The front of a server's host drawer has two windows above the card slots, through which the card screws are seen and reached. Each window needs a removable cover that still lets cooling air in.

From the window's centre:

- The window is 155.2 × 29.2 mm with 5.6 mm corners, in 1.2 mm sheet. A tongue 7.8 mm wide reaches 6 mm down from its upper edge, and another of the same width 1.3 mm up from its lower edge.
- Behind each end, from 66 mm outward, lies a ledge with an M3 thread at 71.5 mm, on the centre height.
- The cover and its fasteners lie flush with the front.
- At least 30% of the cover is open to air, with no hole that passes a 6 mm rod.
- One cover must suit both windows. 2,000 a year; room air, no load but a fingertip.

This is a flat plate, so it is punched from the same 1.21 mm galvanised sheet as the panel and lies flush when it rests on the ledges. It measures 154 × 28 mm with 5 mm corners. Notches 9 mm wide clear the two tongues, and the gap is 0.6 mm all round.

Two countersunk holes at ±71.5 mm take flush M3 screws. The plate is the same left and right, so one part serves both windows.

The vents are hexagons, 4.4 mm across flats at 5.65 mm pitch. That leaves webs of 1.25 mm, about one sheet thickness, which a turret can punch without tearing. There are 95 of them, left out around the screws and the upper notch. Four at the ends lie over the ledges. The other 91 open 91 × 16.8 = 1,530 mm², or 35% of the plate.

The model, in CadQuery:

```python
"""Hatch."""

from math import sqrt
import cadquery as cq

SIDES = (-1, 1)
T = 1.21
RIVET_HOLE = 3.4
SINK_D = 5.2
FINE = (4.4, 5.65)
HATCH = (154, 28)
HATCH_SCREW = 71.5

HATCH_SCREWS = [(s * HATCH_SCREW, 0) for s in SIDES]


def honeycomb(pitch, first, columns, rows):
    """Centres of upright columns of hexagons, from the top left; odd columns stand half a pitch higher."""
    return [(first[0] + i * pitch * sqrt(3) / 2, first[1] - (j - i % 2 / 2) * pitch) for i in range(columns) for j in range(rows)]


def cover(size, notch):
    """A rounded panel with a deep notch in its upper edge and a shallow one in its lower."""
    return (
        cq.Workplane("XZ")
        .rect(*size)
        .extrude(-T)
        .edges("|Y")
        .fillet(5)
        .moveTo(0, size[1] / 2)
        .rect(notch, 12)
        .cutBlind(-T)
        .moveTo(0, -size[1] / 2 - 1)
        .rect(notch, 4.6)
        .cutBlind(-T)
    )


field = honeycomb(FINE[1], (-14 * FINE[1] * sqrt(3) / 2, 1.5 * FINE[1]), 29, 4)
vents = [(x, z) for x, z in field if z < 9 and not (abs(x) > 66 and abs(z) < 4) and not (abs(x) < 8 and z > 4)]

result = (
    cover(HATCH, 9)
    .pushPoints(HATCH_SCREWS)
    .cskHole(RIVET_HOLE, SINK_D, 90, depth=3)
    .pushPoints(vents)
    .polygon(6, FINE[0] * 2 / sqrt(3))
    .cutBlind(-T)
)
```
